A trailer jack hangs in the A-frame by one plate, which is fixed round its 57 mm steel tube. Design that plate.

- It lies on the frame's top face. The jack pushes upward with up to 15.6 kN, so three 3/8 in bolts hold the plate down.
- The bolts are 120 degrees apart on a 96 mm circle about the tube's axis, one straight ahead. Holes in the frame wander by a few millimetres, mostly in and out.
- The tube is joined to it all round by a 3 mm fillet.
- Battery current returns through the plate to the frame.
- It sits in rain and road salt.
- 30,000 a year.

Each bolt pulls 15,600 / 3 = 5.2 kN, and the plate bends between bolt and weld. From the weld's toe at 31.5 mm radius to a bolt at 48 mm is 16.5 mm. Taking a third of the circle there, 66 mm wide and 6 mm thick, the stress is 5,200 × 16.5 × 6 / (66 × 36) = 217 MPa.

The three slots run radially, 22 x 10.5 mm, and take up the frame's scatter. A bolt at a slot's far end stands 22.7 mm from the weld's toe, and the same sum gives 5,200 × 22.7 × 6 / (66 × 36) = 298 MPa, so I choose S355, which yields at 355 MPa. A 5 mm plate would be too thin: it would reach 429 MPa, 21% above that yield. The proof load must still be done there.

The disc is 140 mm across, which leaves 11 mm outside the slots. Its 57.4 mm bore slips over the tube. Every web is at least 8.3 mm wide, more than the 6 mm thickness, so the disc can be blanked and pierced on a press. It is powder coated after welding, with a bare patch for the earth.

The model, in FreeCAD:

```python
"""Flange."""

import FreeCAD as App
import Part
from FreeCAD import Vector

OUTER_D = 57
FLANGE_D = 140
FLANGE_T = 6  # for a bolt at a slot's outer end, where the plate bends hardest
FLANGE_BORE = OUTER_D + 0.4
SLOTS, SLOT_R, SLOT_L, SLOT_W = 3, 48, 22, 10.5  # standard A-frame coupler pattern, 3/8-16 UNC bolts

# One slot on the X axis, its length along the radius
r = SLOT_W / 2
x1 = SLOT_R - SLOT_L / 2 + r
x2 = SLOT_R + SLOT_L / 2 - r
slot_wire = Part.Wire([
    Part.LineSegment(Vector(x1, -r, 0), Vector(x2, -r, 0)).toShape(),
    Part.Arc(Vector(x2, -r, 0), Vector(x2 + r, 0, 0), Vector(x2, r, 0)).toShape(),
    Part.LineSegment(Vector(x2, r, 0), Vector(x1, r, 0)).toShape(),
    Part.Arc(Vector(x1, r, 0), Vector(x1 - r, 0, 0), Vector(x1, -r, 0)).toShape(),
])
slot = Part.Face(slot_wire).extrude(Vector(0, 0, FLANGE_T))

flange = Part.makeCylinder(FLANGE_D / 2, FLANGE_T)
flange = flange.cut(Part.makeCylinder(FLANGE_BORE / 2, FLANGE_T))
for i in range(SLOTS):
    flange = flange.cut(slot.rotated(Vector(0, 0, 0), Vector(0, 0, 1), -90 + i * 360 / SLOTS))

result = flange
Part.show(result)
```
